This plate closes a pipette-tip rack from below and helps its deck to carry hard pushes. Heights are from the rack body's foot, plan positions from its centre.

- Body: 122 × 86 mm outside at the foot, 119 × 83 inside, inner walls leaning in 2°.
- Four catches inside the long walls at x = ±45: 10 mm long, 0.35 proud of y = ±41.5, crest at 1 to 1.5, sloped back ending at 1.85.
- Notch through the foot of the long wall at +y: 16 mm long, centred on x = 0, 1.5 high. There a thumbnail pushes the plate off by its edge.
- Deck ribs: 7 deep under a 1.5 mm deck, undersides at 29.5, 0.76 mm thick, crossing every 9 mm from the centre.
- Tips: midway between ribs, points at 2.5, under 4 mm across up to the ribs. Never touched.
- Load: 800 N on any row of twelve tips for a second, passed to a flat bench.
- Removed and refitted by hand; water must drain.
- 121 °C steam, ethanol, bleach.
- 500,000 a year.

The ribs cannot span the body alone under 800 N, so the plate props them. Eighteen posts stand under rib crossings, 18 mm apart one way and 27 mm the other, clear of the tips. If the nearest six take the whole row, each carries 133 N. They taper from 8 to 5 mm and are hollow from below with 1 mm walls, so the piece, injection moulded in PP, keeps even walls and a straight pull.

The body stands on a 1 mm flange, so the posts are 30.5 mm high. The 1 mm floor lies 0.5 mm off the bench inside a standing rim, and 2 mm under the points. A 5 mm lip with a chamfered top locates the body with 0.2 mm a side. Round the four windows it widens to touch the wall, so that play cannot rob the small catches of their hold. The windows, 12 × 3.2 mm, run on through the floor and drain it.

CAD program (FreeCAD, mm):

```python
"""Bottom plate, standing on the bench at z = 0; the rack body's foot is at z = FLANGE."""

import math

import FreeCAD as App
import Part
from FreeCAD import Vector

PITCH = 9
RACK_LENGTH, RACK_WIDTH, CORNER_R, EDGE_R = 122, 86, 0.8, 0.4
TIERS = [(20, 2), (12, 8), (6, 1)]  # height and draft
WALL, DRAFT = 1.5, 1
GRID_DEPTH = 7
CATCH_PITCH = 90
CATCH_PROUD = 0.35
CATCH_LEAD, CATCH_LAND = 1, 0.5  # heights of ramp and crest; the back slopes at 45 degrees and lets go when pulled
FLANGE, PLATE_INSET = 1, 0.5
FLOOR, RECESS = 1, 0.5  # the floor is clear of the bench, inside a standing rim
LIP_HEIGHT, LIP_WALL, LIP_PLAY, LIP_LEAD = 5, 1.3, 0.2, 0.5  # locates in the skirt
FRAME_LENGTH, FRAME_HEIGHT, FRAME_LEAD = 16, 3.5, 15  # round each window the lip touches the skirt, so the catch engages fully
WINDOW_LENGTH, WINDOW_WIDTH = 12, 3.2  # they take the catches, and run through the floor to drain it
POSTS = (2 * PITCH, 3 * PITCH, 6, 3)  # pitches and counts; they stand on the bench and carry crossings of the deck's ribs
POST_FOOT_D, POST_TOP_D, POST_WALL = 8, 5, 1  # hollow from below
RACK_HEIGHT = sum(height for height, _ in TIERS)
SKIRT_HEIGHT, SKIRT_DRAFT = TIERS[0]
SKIRT_Y = RACK_WIDTH / 2 - WALL  # inside, at the foot
LIP_LENGTH, LIP_WIDTH = (size - 2 * (WALL + LIP_PLAY) for size in (RACK_LENGTH, RACK_WIDTH))
CATCH_HEIGHT = CATCH_LEAD + CATCH_LAND + CATCH_PROUD
DECK_Z = FLANGE + RACK_HEIGHT
POST_HEIGHT = DECK_Z - WALL - GRID_DEPTH
FLOOR_LENGTH, FLOOR_WIDTH = LIP_LENGTH - 2 * LIP_WALL, LIP_WIDTH - 2 * LIP_WALL


def rectangle(length, width, z, radius=0):
    """A wire centred on the z axis, with rounded corners if a radius is given."""
    x, y = length / 2 - radius, width / 2 - radius
    corners = [Vector(x, y, z), Vector(-x, y, z), Vector(-x, -y, z), Vector(x, -y, z)]
    if not radius:
        return Part.makePolygon(corners + corners[:1])
    arcs = [
        Part.makeCircle(radius, corner, Vector(0, 0, 1), 90 * i, 90 * (i + 1))
        for i, corner in enumerate(corners)
    ]
    edges = []
    for arc, following in zip(arcs, arcs[1:] + arcs[:1]):
        edges += [arc, Part.makeLine(arc.Vertexes[-1].Point, following.Vertexes[0].Point)]
    return Part.Wire(edges)


def drafted_block(length, width, height, draft, z=0, radius=0):
    """A block that narrows upwards by the draft, or widens if it is negative."""
    inset = height * math.tan(math.radians(draft))
    foot = rectangle(length, width, z, radius)
    top = rectangle(length - 2 * inset, width - 2 * inset, z + height, radius - inset if radius else 0)
    return Part.makeLoft([foot, top], True, True)


def edges_at(shape, z):
    return [e for e in shape.Edges if all(abs(v.Z - z) < 1e-5 for v in e.Vertexes)]


def post_centres():
    x_pitch, y_pitch, x_count, y_count = POSTS
    return [
        Vector((i - (x_count - 1) / 2) * x_pitch, (j - (y_count - 1) / 2) * y_pitch, 0)
        for i in range(x_count)
        for j in range(y_count)
    ]


def plate_block():
    """The bottom plate before it is hollowed from below: flange, lip, floor and posts."""
    flange = drafted_block(
        RACK_LENGTH - 2 * PLATE_INSET, RACK_WIDTH - 2 * PLATE_INSET, FLANGE, SKIRT_DRAFT, radius=CORNER_R
    )
    lip = drafted_block(LIP_LENGTH, LIP_WIDTH, LIP_HEIGHT, SKIRT_DRAFT, FLANGE, CORNER_R)
    lip = lip.makeChamfer(LIP_LEAD, edges_at(lip, FLANGE + LIP_HEIGHT))

    frame = drafted_block(FRAME_LENGTH, 2 * SKIRT_Y, FRAME_HEIGHT, SKIRT_DRAFT, FLANGE)
    inset = FRAME_HEIGHT * math.tan(math.radians(SKIRT_DRAFT))
    frame_lead = drafted_block(
        FRAME_LENGTH - 2 * inset,
        2 * (SKIRT_Y - inset),
        LIP_HEIGHT - LIP_LEAD - FRAME_HEIGHT,
        FRAME_LEAD,
        FLANGE + FRAME_HEIGHT,
    )
    frame = frame.fuse(frame_lead)
    frames = [frame.translated(Vector(x, 0, 0)) for x in (-CATCH_PITCH / 2, CATCH_PITCH / 2)]

    inside = drafted_block(FLOOR_LENGTH, FLOOR_WIDTH, LIP_HEIGHT, -DRAFT, RECESS + FLOOR, CORNER_R)
    posts = [Part.makeCone(POST_FOOT_D / 2, POST_TOP_D / 2, POST_HEIGHT, centre) for centre in post_centres()]
    block = flange.multiFuse([lip] + frames).removeSplitter()
    block = block.cut(inside).multiFuse(posts).removeSplitter()
    return block.makeFillet(EDGE_R, edges_at(block, RECESS + FLOOR))


recess = Part.Face(rectangle(FLOOR_LENGTH, FLOOR_WIDTH, 0, CORNER_R)).extrude(Vector(0, 0, RECESS))
recess = recess.cut([Part.makeCylinder(POST_FOOT_D / 2, RECESS, centre) for centre in post_centres()])

hollows = [
    Part.makeCone(POST_FOOT_D / 2 - POST_WALL, POST_TOP_D / 2 - POST_WALL, POST_HEIGHT - POST_WALL, centre)
    for centre in post_centres()
]

window = drafted_block(WINDOW_LENGTH, WINDOW_WIDTH, FLANGE + CATCH_HEIGHT, DRAFT)
windows = [
    window.translated(Vector(x, y, 0))
    for x in (-CATCH_PITCH / 2, CATCH_PITCH / 2)
    for y in (-FLOOR_WIDTH / 2, FLOOR_WIDTH / 2)
]

plate = plate_block().cut(recess).cut(hollows).cut(windows)

result = plate.removeSplitter()
Part.show(result)
```
